A worm drive in an aluminium block swings about 6° by hand on a fixed steel post. This is the lower of its two bearings, and it also carries the block on the bracket below.

Heights are from the block's underside. The block is bored 17 mm right through, and a tunnel for the worm's shaft breaks into that bore at 13 mm. The post is ground to 14.97 mm. The play on it adds to the drive's lost motion, so hold it to 0.03 mm. The bracket's flat top lies at −1 mm and has a 16 mm hole round the post. The upper bearing is centred at 46.25 mm.

A person leaning on the drive adds 250 N downward and tilts it with 76 N m. The bearing works in air at room temperature, and comes off with the drive before the platform is baked. One per platform, 60 a year.

Brass slides on the steel post without seizing, and is quickly turned from bar.

The shank is 8 mm long, so it ends 5 mm short of the shaft's tunnel. With its flange the bush is 9 mm long, centred 43 mm below the upper bearing. Leaning loads it with 76 / 0.043 = 1.8 kN, or 1,800 / (15 × 9) = 13 MPa, which brass bears easily.

The shank is 17.04 mm across and is pressed into the block. The press closes the bore by about 0.03 mm. It is therefore turned to 15.03 mm and ends at 15.00 mm, which gives the 0.03 mm of play.

A flange 1 mm thick fills the gap to the bracket and takes the downward load. At 19 mm across, it overlaps the edge of the bracket's 16 mm hole. The shank's end is chamfered to enter the block, and both ends of the bore to pass over the post.

The part in FreeCAD (millimetres):

```python
"""Lower pivot bush, drawn upside down: the block's underside lies on z = 0, with the flange above and the pressed-in shank below."""

import FreeCAD as App
import Part
from FreeCAD import Vector


class Bush:
    """A flanged plain bearing; d and length are its shank's."""

    def __init__(self, bore, d, length, flange_d, flange_t):
        self.bore = bore
        self.d = d
        self.length = length
        self.flange_d = flange_d
        self.flange_t = flange_t


EDGE = 0.5  # chamfer of edges and lead-ins
PIVOT_D = 15
UPPER_BUSH = Bush(PIVOT_D, 17, 5, 24, 2.5)
LOWER_BUSH = Bush(PIVOT_D, UPPER_BUSH.d, 8, 19, 1)
BUSH_PRESS, BUSH_CLOSING, BUSH_EDGE = 0.04, 0.03, 0.3  # each bore is turned over size by what the press closes it


def half_section(*points):
    """The face of a turned piece through points (radius, z)."""
    corners = [Vector(radius, 0, z) for radius, z in points]
    return Part.Face(Part.makePolygon(corners + corners[:1]))


size = LOWER_BUSH

bore, outside, flange = (size.bore + BUSH_CLOSING) / 2, (size.d + BUSH_PRESS) / 2, size.flange_d / 2
section = half_section((bore + BUSH_EDGE, -size.length), (outside - BUSH_EDGE, -size.length), (outside, BUSH_EDGE - size.length),
                       (outside, 0), (flange, 0), (flange, size.flange_t - EDGE), (flange - EDGE, size.flange_t),
                       (bore + BUSH_EDGE, size.flange_t), (bore, size.flange_t - BUSH_EDGE), (bore, BUSH_EDGE - size.length))
bush = section.revolve(Vector(0, 0, 0), Vector(0, 0, 1), 360)

result = bush
Part.show(result)
```
